A tape feeder of 1.4 kg, carrying a 1.5 kg reel, is set by hand onto the bank of a pick-and-place machine, and this pin at the front of its base must drop into a bank bore made for a 5 mm pin. It stands square to the base face in a 4.00 mm hole in the die-cast aluminium body, which runs through a wall 7.3 mm thick into the pocket where the feed linkage moves; a second pin 85 mm behind it fixes the direction, while the base face and a clamp take the upright forces. As the feeder is lowered, its whole weight of 29 N may press sideways on the pin's tip, and repeated fitting must not wear the pin loose, because it locates the pick point; use is indoors with paper dust, and 3,000 are needed a year.

The pin has to find its bore easily, then locate without wearing. It is turned from C45, induction-hardened to about 52 HRC, ground and blackened.

- **Locating end:** 5 mm across and 9 mm long. A 1.2 mm chamfer narrows the tip to 2.6 mm, so it still enters when the feeder is held about 1 mm off centre. Behind the chamfer, 7.8 mm of full diameter guides it.
- **Shank:** 4.03 mm in the 4.00 mm hole gives a press fit, which holds the pin without a fastener. It is 7 mm long and ends about 0.3 mm short of the linkage pocket, so it stays out of the linkage's way. The hole is open at that end, which lets the shoulder seat on the base face. A 0.3 mm chamfer starts it straight.
- **Strength:** 29 N at the tip, 9 mm out, bends the shank where it enters the body: 29 × 9 / 6.4 = 41 MPa. That is low for this steel.

The model, in FreeCAD:

```python
"""Front locator. The base face is at z = 0; the locating end, which points down in use, points up here."""

import FreeCAD as App
import Part
from FreeCAD import Vector

GRIP = 0.03

shank_radius = (4 + GRIP) / 2
shank_length = 7
head_radius = 5 / 2
head_length = 9
shank_chamfer = 0.3
head_chamfer = 1.2

# Shank, with its chamfer at the lower end
lead_in = Part.makeCone(shank_radius - shank_chamfer, shank_radius, shank_chamfer, Vector(0, 0, -shank_length))
shank = Part.makeCylinder(shank_radius, shank_length - shank_chamfer, Vector(0, 0, shank_chamfer - shank_length))

# Head, with its chamfer at the upper end
head = Part.makeCylinder(head_radius, head_length - head_chamfer)
tip = Part.makeCone(head_radius, head_radius - head_chamfer, head_chamfer, Vector(0, 0, head_length - head_chamfer))

result = lead_in.multiFuse([shank, head, tip]).removeSplitter()
Part.show(result)
```
